- Housing of a sealed 300 W outdoor light, which a thermistor turns down when hot; sheds its heat to still air. 4,000 a year.
- Datum: pivot axis (x) crossing beam axis (z, forwards); mm.
- Yoke: washers seat at x ±137; M8 pivot at z 0, M8 clamp stud at z -18 (1.6 kN pull). Washer pips, 3.6 across and 3 long, at z -9, y ±6. Hanging load 373 N.
- LED board, radius 107.5, on z 15. M3: centre; radius 69.5 at 20, 101, 200, 281°; radius 101, eight from 15°; radius 72 at 60, 132, 168, 312, 348°. Plug opening 26, radius 70, 240°.
- Driver board behind, seat z 6.3: M3 at x ±24, ±73, y 22 and -30.
- Earth: M4 at (48, 50), z -3.
- Window gasket: z 40.4, radius 111 to 114.5.
- Bezel: seats z 33.5; eight M5 from behind, radius 124, from 22.5°; bore radius 129.5.
- Rear cover: z -56; eight M4, radius 102, from 22.5°; pilot radius 110.5; 3.5 O-ring round it.

Heat and sealing both favour one piece, so deck, drum and fins are a single A380 die casting, with no joint in the heat's way. The deck is 6 mm thick. Still air can't carry off full power for long: about two thirds of the 300 W, 200 W, turns to heat, while the casting's 0.15 m² of outer surface sheds some 60 W at 50 K above the air (8 W/m²K), and cover and bezel about as much again. So the thermistor has to turn the light down.

The 38 fins run along the pull. They are 3.5 mm thick at the rear and, with 1.25° of draft, 7 mm at the front flange. The bezel screws come up centred in the gaps between them.

At each pivot one fin gives way to a covered pocket, and a pad stands out to x = ±137, formed by a slide. Its two M8 threads are about 12 mm long and end in the pocket, outside the sealed room. A 4 × 16 mm notch between them takes the washer's pips.

The deck's M3 threads go right through, because both its faces lie inside the seals. The cover's posts are blind and tied to the drum by ribs. Deck, window ledge and rear face are machined flat; threads and the earth's seat are masked when the casting is powder coated, so that the earth has bare metal under it.

The model, in FreeCAD:

```python
"""Body."""

import FreeCAD as App
import Part
from FreeCAD import Vector
from math import asin, cos, degrees, radians, sin, tan


def polar(r, angle):
    return r * cos(radians(angle)), r * sin(radians(angle))


def ring(r, count, start):
    return [polar(r, start + 360 * k / count) for k in range(count)]


CLEAR = {3: 3.4, 4: 4.5, 5: 5.5, 8: 8.4}  # clearance holes
TAP_DRILL = {3: 2.5, 4: 3.3, 5: 4.2, 8: 6.8, 12: 10.5}
DRILL_POINT = 140
WALL, DRAFT = 3, 2  # of the castings
YOKE_IN = 139
LOCK_R = 18
FRICTION_T = 2
NOTCH_W = 4
NOTCH_L = 16
FLANGE_R, FLANGE_Z, PARTING_Z = 132, 24.5, 26.5
SPIGOT_R, SPIGOT_Z, JOINT_Z = 129, 29.5, 33.5
REAR_R, REAR_Z = 128, -56
FINS, FIN_TIP, FIN_DRAFT, FIN_ROOT = 40, 3.5, 1.25, 3
DRUM_R = 114.5
BORE_R, BORE_DRAFT = 111, 1.2
DECK_Z, DECK_T = 15, 6
DECK_BACK = DECK_Z - DECK_T
WELL_R, LEDGE_Z = 111, 40.4
PAD_X, PAD_R, PAD_POCKET_R = YOKE_IN - FRICTION_T, 10, 125.8
SCREWS, SCREW_START, BEZEL_SCREW_R = 8, 22.5, 124
BEZEL_SCREWS = ring(BEZEL_SCREW_R, SCREWS, SCREW_START)
POST_R, POST_D, POST_DRAFT = 102, 8, 0.7
COVER_SCREWS = ring(POST_R, SCREWS, SCREW_START)
BOSS_D = {3: 7.5, 4: 9, 5: 10, 8: 16, 12: 18}
THREAD_L = {3: 8, 4: 12, 5: 12, 8: 15}  # blind threads
DRILL_L = {3: 10, 4: 14.5, 5: 15, 8: 18.5}
HARNESS_R, HARNESS_ANGLE, HARNESS_D, HARNESS_EDGE = 70, 240, 26, 2
HARNESS_AT = polar(HARNESS_R, HARNESS_ANGLE)
ARRAY_TURN = 15
STANDOFFS = [(0, 0), *ring(69.5, 2, ARRAY_TURN + 5), *ring(69.5, 2, ARRAY_TURN + 86), *ring(101, 8, ARRAY_TURN)]
BOARD_SCREWS = [polar(72, angle) for angle in (60, 132, 168, 312, 348)]  # in the wide gaps between the standoffs
DRIVER_AT = (0, 2)
DRIVER_PAD_SIZE = (156, 34, 3)
DRIVER_PAD_SQUEEZE = 0.3
DRIVER_Z = DECK_BACK - DRIVER_PAD_SIZE[2] + DRIVER_PAD_SQUEEZE
DRIVER_HOLES = [(x, y) for y in (20, -32) for x in (-73, -24, 24, 73)]
DRIVER_SCREWS = [(DRIVER_AT[0] - x, DRIVER_AT[1] + y) for x, y in DRIVER_HOLES]
BODY_EARTH, BODY_EARTH_Z = (48, 50), -3
SEAL_R = (DRUM_R + BORE_R) / 2
SHORT_THREAD, SHORT_DRILL = {3: 6, 4: 8}, {3: 7.5, 4: 10}  # for short screws


def lean(height, angle=DRAFT):
    return height * tan(radians(angle))


def line(a, b):
    return Part.LineSegment(a, b).toShape()


def arc(a, b, c):
    return Part.Arc(a, b, c).toShape()


def turned(outline, corners=(), r=0):
    """An outline of radii and heights, rounded at some corners and revolved about Z."""
    points = [Vector(x, 0, z) for x, z in outline]
    stops = []
    for i, p in enumerate(points):
        if outline[i] in corners:
            u = (points[i - 1] - p).normalize()
            v = (points[(i + 1) % len(points)] - p).normalize()
            half = u.getAngle(v) / 2
            middle = (u + v).normalize()
            stops.append((p + u * (r / tan(half)), p + middle * (r / sin(half) - r), p + v * (r / tan(half))))
        else:
            stops.append((p,))
    edges = []
    for i, stop in enumerate(stops):
        if len(stop) == 3:
            edges.append(arc(*stop))
        edges.append(line(stop[-1], stops[(i + 1) % len(stops)][0]))
    return Part.Face(Part.Wire(edges)).revolve(Vector(0, 0, 0), Vector(0, 0, 1), 360)


def copies(part, places):
    return [part.translated(Vector(x, y, 0)) for x, y in places]


def around(part, angles):
    return [part.rotated(Vector(0, 0, 0), Vector(0, 0, 1), a) for a in angles]


def bosses(places, d, seat, root, draft=DRAFT):
    """Round bosses, d across at the seat, which widen toward the root."""
    wide = d / 2 + lean(abs(seat - root), draft)
    return copies(turned([(0, seat), (d / 2, seat), (wide, root), (0, root)]), places)


def rooted(places, d, seat, root, draft=DRAFT):
    """Bosses like these, with a fillet where they leave their wall."""
    up = 1 if seat > root else -1
    foot = (d / 2 + lean(abs(seat - root), draft), root)
    outline = [(0, seat), (d / 2, seat), foot, (foot[0] + 1.1, root), (foot[0] + 1.1, root - up), (0, root - up)]
    return copies(turned(outline, [foot], 1), places)


def tapped(places, z, m, short=False):
    """Blind threads that run up from the face at z, then a narrower drill with its point."""
    depth, drilled = (SHORT_THREAD if short else THREAD_L)[m], (SHORT_DRILL if short else DRILL_L)[m]
    drill = TAP_DRILL[m]
    outline = [(0, 0), (m / 2, 0), (m / 2, depth), (drill / 2, depth), (drill / 2, drilled), (0, drilled + lean(drill / 2, 90 - DRILL_POINT / 2))]
    return copies(turned([(r, z + h) for r, h in outline]), places)


def fin_gap(pitches, outside):
    """The room between two fins that stand so many pitches apart, from the drum out to a radius."""
    half = 180 / FINS * pitches
    flank = half + 90
    # the corner fillets keep their centres while the draft shrinks their radius
    side = FIN_TIP / 2 + FIN_ROOT
    x = DRUM_R + FIN_ROOT
    near = Vector(x, lean(x, half) - side / cos(radians(half)), 0)
    far_r = outside - FIN_ROOT
    turn = half - degrees(asin(side / far_r))
    far = Vector(*polar(far_r, turn), 0)

    def section(z, r):
        p = [near + Vector(*polar(r, a), z) for a in (180, (180 + flank) / 2, flank)]
        p += [far + Vector(*polar(r, a), z) for a in (flank, (flank + turn) / 2, turn)]
        q = [Vector(v.x, -v.y, v.z) for v in p]
        return Part.Wire([
            arc(p[0], p[1], p[2]),
            line(p[2], p[3]),
            arc(p[3], p[4], p[5]),
            arc(p[5], Vector(far_r + r, 0, z), q[5]),
            arc(q[5], q[4], q[3]),
            line(q[3], q[2]),
            arc(q[2], q[1], q[0]),
            line(q[0], p[0]),
        ])

    top_r = FIN_ROOT - lean(FLANGE_Z - REAR_Z, FIN_DRAFT)
    gap = Part.makeLoft([section(REAR_Z, FIN_ROOT), section(FLANGE_Z, top_r)], True, True)
    return gap.makeFillet(1, [e for e in gap.Edges if e.BoundBox.ZMin > FLANGE_Z - 0.01])


def slot(x, start, end, r):
    """A slot outline across X, with its end centres given in Y and Z."""
    a, b = Vector(x, *start), Vector(x, *end)
    along = (b - a).normalize() * r
    across = Vector(1, 0, 0).cross(along)
    return Part.Wire([
        line(a + across, b + across),
        arc(b + across, b + along, b - across),
        line(b - across, a - across),
        arc(a - across, a - along, a + across),
    ])


def tie_section(z, inset):
    x1, x2 = POST_R - 0.5 + inset, SEAL_R + 0.5 - inset
    y = (WALL + 1) / 2 - inset
    return Part.makePolygon([Vector(x1, -y, z), Vector(x2, -y, z), Vector(x2, y, z), Vector(x1, y, z), Vector(x1, -y, z)])


def body_casting():
    deck_r = BORE_R - lean(DECK_BACK - REAR_Z, BORE_DRAFT)
    well_r = WELL_R - lean(LEDGE_Z - DECK_Z)
    wall_r = DRUM_R + lean(LEDGE_Z - SPIGOT_Z)
    outline = [(0, DECK_BACK), (deck_r, DECK_BACK), (BORE_R, REAR_Z), (REAR_R, REAR_Z), (FLANGE_R, PARTING_Z), (SPIGOT_R, PARTING_Z),
               (SPIGOT_R - lean(SPIGOT_Z - PARTING_Z), SPIGOT_Z), (wall_r, SPIGOT_Z), (DRUM_R, LEDGE_Z), (WELL_R, LEDGE_Z), (well_r, DECK_Z), (0, DECK_Z)]
    body = turned(outline, [(deck_r, DECK_BACK), (well_r, DECK_Z), (wall_r, SPIGOT_Z)], 1.5)
    body = body.rotated(Vector(0, 0, 0), Vector(0, 0, 1), SCREW_START)  # the seam runs behind a tie
    # the gaps between the fins; at each pivot two gaps are one covered pocket
    gap, pocket = fin_gap(1, FLANGE_R + 10), fin_gap(2, PAD_POCKET_R)
    body = body.cut(around(gap, [360 / FINS * (k + 0.5) for k in range(FINS) if k % (FINS // 2) not in (0, FINS // 2 - 1)]))
    body = body.cut(around(pocket, (0, 180)))
    for side in (1, -1):
        depth = PAD_X - PAD_POCKET_R - 1
        pad = Part.makeLoft([
            slot(side * PAD_X, (0, 0), (0, -LOCK_R), PAD_R),
            slot(side * (PAD_X - depth), (0, 0), (0, -LOCK_R), PAD_R + lean(depth, 10)),
        ], True, True)
        # cored between the two threads
        depth = PAD_X - REAR_R - 1
        y = (NOTCH_L - NOTCH_W) / 2
        notch = Part.makeLoft([
            slot(side * PAD_X, (-y, -LOCK_R / 2), (y, -LOCK_R / 2), NOTCH_W / 2),
            slot(side * (PAD_X - depth), (-y, -LOCK_R / 2), (y, -LOCK_R / 2), NOTCH_W / 2 - lean(depth, 4)),
        ], True, True)
        body = body.fuse(pad).cut(notch)
    body = body.fuse(bosses(BEZEL_SCREWS, BOSS_D[4], JOINT_Z, SPIGOT_Z, 3))  # the bezel's bosses stop on these
    # posts for the cover, each tied to the drum, and seats for the driver and the earth
    angles = [SCREW_START + 360 * k / SCREWS for k in range(SCREWS)]
    post = rooted([(POST_R, 0)], POST_D, REAR_Z, DECK_BACK, POST_DRAFT)[0]
    body = body.fuse(around(post, angles))
    tie_z = REAR_Z + WALL
    tie = Part.makeLoft([tie_section(DECK_BACK, 0), tie_section(tie_z, lean(DECK_BACK - tie_z, POST_DRAFT))], True, True)
    body = body.fuse(around(tie, angles))
    body = body.fuse(rooted(DRIVER_SCREWS, BOSS_D[3], DRIVER_Z, DECK_BACK))
    body = body.fuse(rooted([BODY_EARTH], BOSS_D[4], BODY_EARTH_Z, DECK_BACK))
    body = body.removeSplitter()
    body = body.cut(bosses([HARNESS_AT], HARNESS_D, DECK_BACK, DECK_Z, 4))  # rounded where the wires bend
    harness = Vector(*HARNESS_AT, DECK_BACK)
    edge = min(body.Edges, key=lambda e: (e.CenterOfMass - harness).Length)
    return body.makeFillet(HARNESS_EDGE, [edge])


body = body_casting()
body = body.cut([
    Part.makeCylinder(3 / 2, DECK_Z - DRIVER_Z, Vector(x, y, DRIVER_Z))
    for x, y in STANDOFFS + BOARD_SCREWS + DRIVER_SCREWS
])
body = body.cut([
    Part.makeCylinder(CLEAR[5] / 2, JOINT_Z - FLANGE_Z, Vector(x, y, FLANGE_Z))
    for x, y in BEZEL_SCREWS
])
body = body.cut(tapped(COVER_SCREWS, REAR_Z, 4)).cut(tapped([BODY_EARTH], BODY_EARTH_Z, 4, short=True))
for side in (1, -1):  # M8 for the pivot screw and for the knob
    body = body.cut([
        Part.makeCylinder(8 / 2, PAD_X - PAD_POCKET_R + WALL, Vector(side * PAD_X, 0, z), Vector(-side, 0, 0))
        for z in (0, -LOCK_R)
    ])

result = body
Part.show(result)
```
